Needed: 200 covers a year for the elevator tower at the back of a benchtop wafer handler. Origin on the bench under the arm's column; x forward, z up; millimetres.
- Side walls: inner faces y ±103.5, top z 227, back x -345.
- A plate at z 225.8 supports the top. The base's rear edge is at x -343.8, z 25 to 33.
- In front stands an upright with its face at x -258. A recess in it, down to x -260.5, lies above z 217.5 for |y| under 75.5, and above z 204.5 further out.
- A platform rises past at x -257; it must meet no edge.
- Goes on from above, over a fitted mains inlet (50 wide, 51.5 high, centre y -66, z 92) and a vacuum fitting (20 across, y 86, z 45). Each sits on a panel with its rear face at x -343.8: the inlet's spans y -96 to -36 up to z 132, the fitting's y 40 to 100 up to z 65.
- M3 screws from behind at y ±18, z 29 and y -66, z 126. They must also earth the cover.
- An M3 screw through each side wall at x -268, z 217.8 holds the top.
- A 50 W supply and a motor inside need air.

Three faces in one piece of 1.2 mm DC01 take two bends: a short lip in front, the top, and the back down to z 25. It is laser-cut and bent, gets two lugs (a part of their own) spot-welded under the top for the side walls' screws, and is then painted.

The platform decides the lip. I set its face at x -258.5, 0.5 mm behind the upright's face, so a rising edge slides past the upright and never finds the sheet. The lip follows the recess with a 0.5 mm seam: it ends at z 218 in the middle and reaches down to z 205 beyond y ±76.

Because the cover comes down over fittings already in place, their cut-outs are bays open at the bottom and not holes. The one for the inlet is 54 mm wide and ends at z 119; the one for the vacuum fitting is 22 mm wide and ends at z 56. The fittings' panels close both bays from inside.

Thirteen slots of 32 x 4 mm, in two groups at different heights, give about 1,600 mm² for air. Three 3.4 mm holes take the screws from behind; toothed washers under their heads bite through the paint and earth the cover.

The model, in build123d:

```python
"""Tower cover."""

from build123d import *

UP = (0, 0, 1)
FRONT = (1, 0, 0)
LEFT = (0, -1, 0)
CUT = Mode.SUBTRACT
LOW = (Align.CENTER, Align.CENTER, Align.MIN)
CLEAR = {2: 2.4, 2.5: 2.9, 3: 3.4, 4: 4.5, 5: 5.5}  # clearance holes
SHEET = 1.2
WIDTH, WALL = 215, 4
HALF, INNER = WIDTH / 2, WIDTH / 2 - WALL
X_BACK = -345
Z_BASE = 25
BASE_T = 8
Z_TOP = 227
Z_FLOOR = Z_BASE + BASE_T
BASE_BACK = X_BACK + SHEET
COVER_HALF = INNER - 0.2
X_TOWER = -258.5
Z_LIP = 205
LIP_BAY = (76, 218)
LIP_BAY_R = (6, 2)
BACK_SCREWS_Y = (18, -18)
INLET_AT, SUPPLY_PORT_AT = (-66, 92), (86, 45)  # y, z on the back
BACK_BAYS = (27, 11)
VENT = (32, 4)
BACK_VENTS = [(y, z) for y in (-40, 0, 40) for z in (180, 190, 200)] + [(y, z) for y in (0, 40) for z in (105, 115)]
Z_MAINS_SCREW = INLET_AT[1] + 34


def pad(x0, x1, y0, y1, z0, z1, r, mode=Mode.ADD, plane=Plane.XY):
    """A block with round corners, in the plane's own coordinates."""
    with BuildSketch(plane.offset(z0)) as outline:
        with Locations(((x0 + x1) / 2, (y0 + y1) / 2)):
            RectangleRounded(abs(x1 - x0), abs(y1 - y0), r)
    extrude(outline.sketch, z1 - z0, dir=plane.z_dir, mode=mode)


def prism(corners, z0, z1, mode=Mode.ADD, plane=Plane.XY):
    """An outline through corners (u, v) or (u, v, radius)."""
    with BuildSketch(plane.offset(z0)) as outline:
        Polygon(*[c[:2] for c in corners], align=None)
        for u, v, r in (c for c in corners if len(c) == 3):
            fillet(outline.vertices().sort_by_distance((u, v, 0))[0], r)
    extrude(outline.sketch, z1 - z0, dir=plane.z_dir, mode=mode)


def folded(corners, t, y0, y1, radius=None):
    """Bent sheet: its middle line through corners (x, z), from y0 to y1."""
    with BuildSketch(Plane.XZ.offset(-y1)) as section:
        with BuildLine():
            FilletPolyline(*corners, radius=(radius or t) + t / 2)
        trace(line_width=t)
    extrude(section.sketch, y1 - y0, dir=LEFT)


def facing(points, way=UP):
    return [Plane(p, z_dir=way).location for p in points]


def across(half):
    """A whole outline from its right half."""
    return half + [(-c[0], *c[1:]) for c in half[::-1]]


def pins(points, way, d, length, mode=Mode.ADD):
    with Locations(*facing(points, way)):
        Cylinder(d / 2, length, align=LOW, mode=mode)


def drill(points, way, d, depth):
    pins(points, way, d, depth, CUT)


def window(y0, y1, z0, z1, x0, x1, r):
    pad(y0, y1, z0, z1, x0, x1, r, CUT, Plane.YZ)


BACK_SCREWS = [(y, Z_BASE + BASE_T / 2) for y in BACK_SCREWS_Y] + [(INLET_AT[0], Z_MAINS_SCREW)]
MID = SHEET / 2
TOWER_COVER_FOLD = [(X_TOWER - MID, Z_LIP), (X_TOWER - MID, Z_TOP - MID), (X_BACK + MID, Z_TOP - MID), (X_BACK + MID, Z_BASE)]


def lip_outline(beyond, seam=0):
    """Corners (y, z) of what lies between the height `beyond` and a line that runs `seam` under the edge of the tower cover's lip."""
    (y, z), (outer, inner) = LIP_BAY, LIP_BAY_R
    return across([(y - seam, z - seam, inner - seam), (y - seam, Z_LIP - seam, outer + seam), (HALF, Z_LIP - seam), (HALF, beyond)])


with BuildPart() as cover:
    folded(TOWER_COVER_FOLD, SHEET, -COVER_HALF, COVER_HALF)
    prism(lip_outline(Z_FLOOR), X_TOWER - SHEET, X_TOWER, CUT, Plane.YZ)
    for (y, z), reach in zip((INLET_AT, SUPPLY_PORT_AT), BACK_BAYS):
        window(y - reach, y + reach, 0, z + reach, X_BACK, BASE_BACK, 3)
    with BuildSketch(Plane.YZ.offset(X_BACK)):
        with Locations(*BACK_VENTS):
            SlotOverall(*VENT)
    extrude(amount=SHEET, mode=CUT)
    drill([(X_BACK, y, z) for y, z in BACK_SCREWS], FRONT, CLEAR[3], SHEET)

result = cover.part
```
